In a chain lift, a hydraulic rod pulls down a crosshead that carries two idler sprockets on one horizontal axis. We need a guard round the lower half of the sprockets, where the chains run in. Measured from the middle of that axis, the sprockets sit 40 mm to each side, the chain pins end at 58 mm, and the chains sweep a radius of 64 mm before leaving straight up. The crosshead's flat underside lies 85 mm below the axis and measures 40 mm along it by 70 mm. The rod's M20 end screws into it from below, up to a 35 mm shoulder. At the end of the stroke the guard lands on the cylinder's head, 84 mm across, with up to 26 kN. Yearly need: 200.

A folded U of 3 mm S235 takes only one blank and two bends. It is 120 mm long, so it covers the chain pins with 2 mm to spare at each end. The inner faces of its walls are 138 mm apart, which leaves about 5 mm to the chain on either side. A slack chain has to move out some 14 mm to clear the teeth, so the walls keep it on there.

The base has a 21 mm hole for the rod's thread and lies between the rod's shoulder and the crosshead, to which it is also welded. When the lift reaches its end, the base is squeezed between crosshead and cylinder head over about 1,840 mm², which is 14 MPa. The walls are 88 mm high and end level with the axis, because the chains run in there; walls of 66 mm would end 22 mm too low and leave that place bare. The U is open at both ends, so the sprockets can still be slid onto their axis.

The guard alone does not keep hands out: one can still reach the chains from above and through the open ends, or get between guard and cylinder head. The designer of the lift's frame is therefore asked for a fixed sheet screen round the crosshead's whole travel. It measures 152 by 164 mm inside, which leaves 10 mm to the guard's walls and to the ends of the pin that carries the sprockets, 66 mm from the middle. It is closed at the bottom round the cylinder's head, and reaches about 1 m up to the top frame. The lift must not run until the screen is fitted.

CAD program (build123d, mm):

```python
"""Crosshead guard. Its origin is the middle of the base's underside, 88 mm below the sprockets' axis, which runs along x."""

import math
from build123d import *

X, Y, Z = Vector(1, 0, 0), Vector(0, 1, 0), Vector(0, 0, 1)
AXES = {"X": X, "Y": Y, "Z": Z}
PLANES = {"X": Plane.YZ, "Y": Plane.ZX, "Z": Plane.XY}  # a section's coordinates: (y, z), (z, x), (x, y)
CUT = Mode.SUBTRACT
BEND_RADIUS = 1.5  # inside, in thicknesses
GUARD_T, GUARD_PATH = 3, [(-72, 88), (-72, 0), (72, 0), (72, 88)]  # the walls end level with the axis, where the chains run in


def extent(span):
    return span[1] - span[0]


def both(size):
    return -size / 2, size / 2


def prism(axis, sketch, span, mode=Mode.ADD):
    extrude(PLANES[axis].offset(span[0]) * sketch, amount=abs(extent(span)), dir=AXES[axis] * math.copysign(1, extent(span)), mode=mode)


def rod(axis, d, span, centres=((0, 0),), mode=Mode.ADD):
    with BuildSketch() as face:
        with Locations(*centres):
            Circle(d / 2)
    prism(axis, face.sketch, span, mode)


def fold(axis, path, thickness, span):
    """Folded sheet: the path runs along one face, and the metal lies on its left."""
    points = [Vector(*p) for p in path]
    ways = [(b - a).normalized() for a, b in zip(points, points[1:])]
    lefts = [Z.cross(way) * thickness for way in ways]
    other = [points[0] + lefts[0], *(p + a + b for p, a, b in zip(points[1:], lefts, lefts[1:])), points[-1] + lefts[-1]]
    with BuildSketch() as face:
        Polygon(*points, *other[::-1], align=None)
        for k in range(1, len(points) - 1):
            inner, outer = (other[k], points[k])[::1 if ways[k - 1].cross(ways[k]).Z > 0 else -1]
            fillet(face.vertices().sort_by_distance(inner)[0], BEND_RADIUS * thickness)
            fillet(face.vertices().sort_by_distance(outer)[0], (BEND_RADIUS + 1) * thickness)
    prism(axis, face.sketch, span)


with BuildPart() as guard:
    fold("X", GUARD_PATH, GUARD_T, both(120))
    rod("Z", 21, (0, GUARD_T), mode=CUT)

result = guard.part
```
